This link joins the shoulder and elbow of a hanging welding robot, whose parallel axes lie 614 mm apart. It bolts to two reducer outputs whose faces share one plane: at the shoulder 140 mm across with eight M10 screws on a 92 mm circle, at the elbow 104 mm across with six on 76 mm. Each has an 8 mm dowel on its screw circle. On the line between the axes, M12 stop bumpers stand 115 mm from the shoulder and 95 mm from the elbow, on the reducers' side. Cables enter at one joint and leave at the other through round lids, 146 and 124 mm across, with four M4 screws on 133 and 112 mm circles. Peak torque is 1,500 N m at the shoulder and 600 N m at the elbow; 20 are made a year.

Cables and screws both want the inside, so the link is a hollow box, sand cast in A356 round one core. The core shows through both hub openings, which support it and let the sand out.

Those openings are 120 and 100 mm wide. That is enough to put the M10 screws and their 20 mm washers straight down onto 18 mm thick hub floors.

The wall is 10 mm in the middle, where the body narrows to 112 × 64 mm. Even the full 1,500 N m there gives only about 23 MPa. Toward the hubs the walls thicken to 19 and 16 mm, so that the lid seats feed with metal as they cool.

Both reducer seats are milled in one set-up, which keeps them in one plane. Recesses 3 mm deep centre the outputs, and the dowels stand in radial slots so that they don't fight those fits. Solid bosses take the bumper threads.

The model, in CadQuery:

```python
"""Lower arm. The shoulder's axis is z, and the elbow's stands at x = 614. The reducers' output faces lie at z = 75, with the reducers below them and the lids above."""

import math
import cadquery as cq

PITCH = {4: 0.7, 12: 1.75}
CLEAR = {10: 11}
PIN_PLAY = 0.02
PIN_SLOT = 2  # beside a pilot the dowel stands in a radial slot, so that the two fits don't fight
SPIGOT, FIT = 3, 0.05  # depth of every pilot, and its play
CYCLO_80 = (140, 92, 8, 10, (8, 20))  # out_d, out_pcd, out_n, out_screw, pin
CYCLO_25 = (104, 76, 6, 10, (8, 20))
LOWER_ARM = 614
STOCK = 3  # on cast faces that are milled
HOLDING = (6.6, 14, 9)
HOLDING_BOSS = 24
HUB_Z = 75  # both output faces, from the middle plane of the whole robot arm, which lies outside this part
HUB_FLOOR = 93
CAST_WALL = 10
# x, reducer, face, opening, cap, circle, room; the wall round the room is thick enough to feed the cap's seat from the floor
HUBS = ((0, CYCLO_80, 153, 120, 146, 133, 146), (LOWER_ARM, CYCLO_25, 137, 100, 124, 112, 112))
BUMPER, BUMPER_BOSS, INNER_BOSS = (26, 26, 12, 16), 38, (30, 30)  # diameter, height, stud, depth of its thread
ARM_STOPS = {"J2": 115, "J3": 95}  # reach: from the joint's axis to the bumper
BUMPER_XS = (ARM_STOPS["J2"], LOWER_ARM - ARM_STOPS["J3"])
LOWER_ARM_ROWS = [(-92, -92, 92, 68, 158, (5, 6), 112), (120, -78, 72, 76, 156, 4, 112), (300, -62, 50, 86, 150, 3.5, 112),
                  (480, -58, 56, 80, 146, 4, 112), (LOWER_ARM + 72, -72, 72, 68, 142, (5, 6), 112)]


def circle(pcd, count, x=0):
    turns = [math.radians(180 / count + 360 * k / count) for k in range(count)]
    return [(x + pcd / 2 * math.cos(t), pcd / 2 * math.sin(t)) for t in turns]


def rod(points, d, start, end):
    """Upright cylinders at these points, from height start to height end."""
    return cq.Workplane("XY", origin=(0, 0, start)).pushPoints(points).circle(d / 2).extrude(end - start)


def blind_threads(points, d, start, depth, way):
    """Threads at their major diameter, with the tap drill's run-out past them. way: 1 sinks them upward, -1 downward."""
    drill = rod(points, round(d - PITCH[d], 1), start, start + way * (depth + 3 * PITCH[d]))
    return rod(points, d, start, start + way * depth).union(drill)


def section(x, y0, y1, z0, z1, n, mid, slope):
    """The outline across X at x: y0 to y1 wide at height mid, z0 to z1 high. n, above and below: 2 an ellipse, 3 full, 6 nearly square. Both halves lean in from mid by slope, the draft."""
    y, half, edges = (y0 + y1) / 2, (y1 - y0) / 2, []
    for high, power in zip((z1 - mid, z0 - mid), n):
        lean = min(slope * abs(high), 0.6 * half)
        turns = [k * math.pi / 400 for k in range(401)]
        rise = [abs(math.sin(t)) ** (2 / power) if 0 < k < 400 else 0 for k, t in enumerate(turns)]
        fine = [cq.Vector(x, y + (half - lean * r) * math.copysign(abs(math.cos(t)) ** (2 / power), math.cos(t)), mid + high * r) for t, r in zip(turns, rise)]
        run = [0]
        for a, b in zip(fine, fine[1:]):
            run.append(run[-1] + (b - a).Length)
        points = [fine[0]]
        for k in range(1, 12):
            s = run[-1] * k / 12
            i = sum(r <= s for r in run) - 1
            points.append(fine[i] + (fine[i + 1] - fine[i]) * ((s - run[i]) / (run[i + 1] - run[i])))
        points.append(fine[-1])
        ways = [cq.Vector(0, -lean, way * high).normalized() * (run[-1] / 12) for way in (1, -1)]
        edges.append(cq.Edge.makeSpline(points, tangents=ways, parameters=list(range(13)), scale=False))
    return cq.Wire.assembleEdges(edges)


def rounded(s, depth):
    """Rows that close the end s over depth: a barrel about z, which narrows at its tip, for draft."""
    x, y0, y1, z0, z1, n, mid = s
    y, out = (y0 + y1) / 2, []
    for f in (0.12, 0.2, 0.3, 0.4, 0.5, 0.6, 0.7, 0.8, 0.87, 0.93, 0.97, 0.99, 1):
        fz = 1 - (1 - f) ** 4 * 1.3
        out.append((x + depth * (1 - math.sqrt(1 - f * f)), y + (y0 - y) * f, y + (y1 - y) * f, mid + (z0 - mid) * fz, mid + (z1 - mid) * fz, n, mid))
    return out


def even(rows):
    """Rows at even steps, on curves that pass through the given ones and never overshoot them: a loft through uneven sections bulges."""
    flat = [(*r[:5], *(r[5] if isinstance(r[5], tuple) else (r[5], r[5])), r[6]) for r in rows]
    steps = [math.hypot(b[0] - a[0], max(abs(v - u) for u, v in zip(a[1:5], b[1:5]))) for a, b in zip(flat, flat[1:])]
    rates = [[(v - u) / h for u, v in zip(a, b)] for a, b, h in zip(flat, flat[1:], steps)]
    slopes = [rates[0], *([2 * p * q / (p + q) if p * q > 0 else 0 for p, q in zip(a, b)] for a, b in zip(rates, rates[1:])), rates[-1]]
    out, count = [], min(max(round(sum(steps) / 15), 20), 40)
    for i in range(count):
        s, k = i * sum(steps) / (count - 1), 0
        while k < len(steps) - 1 and s > steps[k]:
            s, k = s - steps[k], k + 1
        t, h = s / steps[k], steps[k]
        r = [(1 + 2 * t) * (1 - t) ** 2 * a + t * (1 - t) ** 2 * h * p + t * t * (3 - 2 * t) * b + t * t * (t - 1) * h * q for a, b, p, q in zip(flat[k], flat[k + 1], slopes[k], slopes[k + 1])]
        out.append((*r[:5], (r[5], r[6]), r[7]))
    return out


def laid(rows, wall, start, end):
    if wall:
        slope = lambda k, i: (rows[min(k + 1, len(rows) - 1)][i] - rows[max(k - 1, 0)][i]) / (rows[min(k + 1, len(rows) - 1)][0] - rows[max(k - 1, 0)][0])
        inner = [(r[0], *(r[i] + wall * math.hypot(1, slope(k, i)) * (1 if i % 2 else -1) for i in range(1, 5)), *r[5:]) for k, r in enumerate(rows)]
    else:
        inner = list(rows)
    first, last = inner[0], inner[-1]
    head = rounded((first[0] + wall, *first[1:]), start - wall)
    tail = rounded((last[0] - wall, *last[1:]), wall - end)
    return even(head + inner[1:-1] + tail[::-1])


def body(rows, start, end, wall=0, draft=1.5):
    """A smooth solid along X through rows (x, y0, y1, z0, z1, n, mid).
    start, end: the depths over which the ends close inside the first and last x; the next row lies further in.
    With wall: the room inside."""
    rows = laid(rows, wall, start, end)
    near = [(rows[max(k - 1, 0)], rows[min(k + 1, len(rows) - 1)]) for k in range(len(rows))]
    steep = [min(math.hypot(1, max(abs(b[1] - a[1]), abs(b[2] - a[2])) / (b[0] - a[0])), 4) for a, b in near]
    wires = [section(*r, math.tan(math.radians(draft)) * s) for r, s in zip(rows, steep)]
    return cq.Workplane(obj=cq.Solid.makeLoft(wires))


def cone(x, z, r1, r2, height):
    return cq.Workplane(obj=cq.Solid.makeCone(r1, r2, height, cq.Vector(x, 0, z), cq.Vector(0, 0, 1)))


HUB_FACE = HUB_Z - SPIGOT
HUB_BUMPERS = [(x, 0) for x in BUMPER_XS]
PRINT = 30  # how far a core stands out of its casting


def output_seat(x, reducer, wall):
    """Recess, screw holes and dowel's slot for a reducer's output."""
    out_d, out_pcd, out_n, out_screw, pin = reducer
    d = pin[0] + PIN_PLAY
    slot = cq.Workplane("XY", origin=(x + out_pcd / 2, 0, HUB_Z)).slot2D(PIN_SLOT + d, d).extrude(pin[1] / 2 + 1)
    return (
        rod([(x, 0)], out_d + FIT, HUB_FACE, HUB_Z)
        .union(rod(circle(out_pcd, out_n, x), CLEAR[out_screw], HUB_FACE, HUB_FACE + wall))
        .union(slot)
    )


def holding_hole(x, depth):
    """The counterbore ends in its drill's point."""
    bore, sink, deep = HOLDING
    return (
        rod([(x, 0)], bore, HUB_Z, HUB_Z + depth)
        .union(rod([(x, 0)], sink, HUB_Z, HUB_Z + deep))
        .union(cone(x, HUB_Z + deep, sink / 2, 1, 0.3 * (sink - 2)))
    )


skin = body(LOWER_ARM_ROWS, 92, 72)
for x in BUMPER_XS:
    skin = skin.union(cone(x, HUB_FACE - STOCK, BUMPER_BOSS / 2, BUMPER_BOSS / 2 + 1, 15))

# the walls thicken toward both hubs
shoulder, elbow = [hub[-1] / 2 for hub in HUBS]
room_outline = (
    cq.Workplane("XY")
    .moveTo(0, shoulder)
    .threePointArc((-shoulder, 0), (0, -shoulder))
    .lineTo(LOWER_ARM, -elbow)
    .threePointArc((LOWER_ARM + elbow, 0), (LOWER_ARM, elbow))
    .close()
    .extrude(HUBS[0][2] + PRINT)
)
core = body(LOWER_ARM_ROWS, 92, 72, wall=CAST_WALL).intersect(room_outline)
for x, _, face, opening, cap, _, _ in HUBS:
    core = (
        core.cut(rod([(x, 0)], cap + 4, 0, HUB_FLOOR + 2))
        .cut(rod([(x, 0)], cap + 4, face - 14, 200))
        .union(rod([(x, 0)], opening, HUB_FLOOR + 4, face))
        .union(cone(x, face, opening / 2, opening / 2 - 2, PRINT))
    )
core = core.cut(rod(HUB_BUMPERS, INNER_BOSS[0], HUB_FACE, HUB_FACE + INNER_BOSS[1]))  # leaves the bumpers' bosses standing

below = cq.Workplane("XY", origin=(LOWER_ARM / 2, 0, HUB_FACE)).rect(1000, 400).extrude(-50)
arm = skin.cut(core).cut(below)
for x, reducer, face, opening, cap, ring, _ in HUBS:
    floor = cq.Workplane("XY", origin=(x, 0, HUB_FLOOR)).circle((opening - 3) / 2).circle(HOLDING_BOSS / 2).extrude(6)
    arm = (
        arm.cut(output_seat(x, reducer, HUB_FLOOR - HUB_Z + SPIGOT + 1))
        .cut(floor)
        .cut(holding_hole(x, HUB_FLOOR))
        .cut(rod([(x, 0)], cap + 2, face, face + 20))
        .cut(blind_threads(circle(ring, 4, x), 4, face, 8, -1))
    )
arm = arm.cut(blind_threads(HUB_BUMPERS, BUMPER[2], HUB_FACE, BUMPER[3], 1))

result = arm
```
